- Holds an overview camera on a mast bracket and lets the user tilt it from level to straight down.
- Datum: middle of the tilt axis; x along it, z the way the camera looks.
- Camera: 82 x 23 x 23 mm, 72 g, two M3 threads 45 mm apart and 5 mm deep in its back.
- Bracket: two cheeks with inner faces at x = ±27, each with a hole for an M3 clamping screw on the axis. They reach 14 mm ahead of the axis. A wall stands 19 mm behind it.
- The tilt is set by hand and must stay put; the screws are loosened and tightened often.
- Indoors, white, 100 a year.

The camera has to swing round the cheeks, so its seat stands ahead of them. It is a plate 72 x 26 x 4 mm whose back is 16 mm from the axis, 2 mm clear of the cheeks when the camera looks level.

The plate is set 8.5 mm off the axis. When the camera looks straight down, its rear edge is then 14.5 mm from the wall; a centred plate would leave 6 mm.

Two arms, 7 mm thick, end flush at x = ±27, so the clamping screws press the cheeks onto them and friction holds the tilt. Nylon threads would wear with repeated use. The arms have 4 mm holes for M3 metal inserts, with 3.5 mm of material round them.

Two 3.2 mm holes, 45 mm apart, take the camera's screws. One long edge has a shallow notch, 14 mm long. The piece is printed in white PA12, since 100 a year pay for no mould.

CAD program (build123d, mm):

```python
"""Camera cradle. Its origin is the pivot; the camera sits toward +z."""

import math
from build123d import *

CLEAR = {2: 2.2, 2.5: 2.7, 3: 3.2, 4: 4.3, 5: 5.5, 8: 9}
CAMERA = (82, 23, 23)
CAMERA_SCREWS = 45
MOUNT_T = 4
HEAD_HALF = 27
CRADLE_REACH, CRADLE_OFF = 20, 8.5
CRADLE_NOTCH = (14, 5, 2)


def polar(r, angle):
    return r * math.cos(math.radians(angle)), r * math.sin(math.radians(angle))


def circle_of(d, count, first=0):
    return [polar(d / 2, first + 360 * k / count) for k in range(count)]


def shifted(spots, by):
    return [(x + by[0], y + by[1]) for x, y in spots]


def top(z):
    return Plane.XY.offset(z)


def outline(*corners):
    """A polygon of (x, y) or (x, y, radius) corners."""
    with BuildSketch() as sketch:
        Polygon(*[c[:2] for c in corners], align=None)
        for x, y, r in (c for c in corners if len(c) > 2):
            fillet(sketch.vertices().sort_by_distance((x, y, 0))[0], r)
    return sketch.sketch


def both_sides(*corners):
    """The corners, and their mirror images about the x axis."""
    return [(x, -y, *r) for x, y, *r in corners] + list(corners[::-1])


def oblong(x0, x1, y0, y1, r=0):
    return outline(*[(x, y, r) if r else (x, y) for x, y in ((x0, y0), (x1, y0), (x1, y1), (x0, y1))])


def touch(r, x, y):
    """Where a line from (x, y) touches the upper side of a circle about the origin."""
    way = 1 if x > 0 else -1
    return polar(r, math.degrees(math.atan2(y, x) + way * math.acos(r / math.hypot(x, y))))


def teardrop(r, x, half, corner=0):
    """A circle with tangents that run to a straight end at x."""
    with BuildSketch() as sketch:
        Circle(r)
        add(outline(*both_sides(touch(r, x, half), (x, half, corner) if corner else (x, half))))
    return sketch.sketch


def pad(plane, sketch, height, mode=Mode.ADD):
    """Extrudes a sketch from a plane; a negative height goes in."""
    return extrude(plane * sketch, abs(height), dir=plane.z_dir * math.copysign(1, height), mode=mode)


def pocket(plane, sketch, depth):
    pad(plane, sketch, -depth, Mode.SUBTRACT)


def spun(profile):
    """The solid of an (r, z) profile."""
    return Solid.revolve(Face(Wire.make_polygon([(r, 0, z) for r, z in profile])), 360, Axis.Z)


def bores(plane, spots, profile):
    tool = spun([(0, profile[0][1]), *profile, (0, profile[-1][1])])
    add([plane.location * Pos(x, y) * tool for x, y in spots], mode=Mode.SUBTRACT)


def holes(plane, spots, d, depth):
    bores(plane, spots, [(d / 2, 0), (d / 2, -depth)])


def camera_screws():
    return circle_of(CAMERA_SCREWS, 2)


wide, high = CAMERA[0] / 2 - 5, CAMERA[1] / 2 + 1.5
with BuildPart() as part:
    pad(top(CRADLE_REACH), oblong(-wide, wide, CRADLE_OFF - high, CRADLE_OFF + high, 3), -MOUNT_T)
    for x in (-HEAD_HALF, HEAD_HALF - 7):
        pad(Plane((x, 0, 0), (0, 0, 1), (1, 0, 0)), teardrop(5.5, CRADLE_REACH - 1, 4.5), 7)
    long, back, deep = CRADLE_NOTCH
    pocket(top(CRADLE_REACH), Pos(0, CRADLE_OFF + high) * oblong(-long / 2, long / 2, -back, back, 2), deep)
    holes(top(CRADLE_REACH), shifted(camera_screws(), (0, CRADLE_OFF)), CLEAR[3], MOUNT_T)
    holes(Plane.YZ.offset(HEAD_HALF), [(0, 0)], 4, 2 * HEAD_HALF)

result = part.part
```
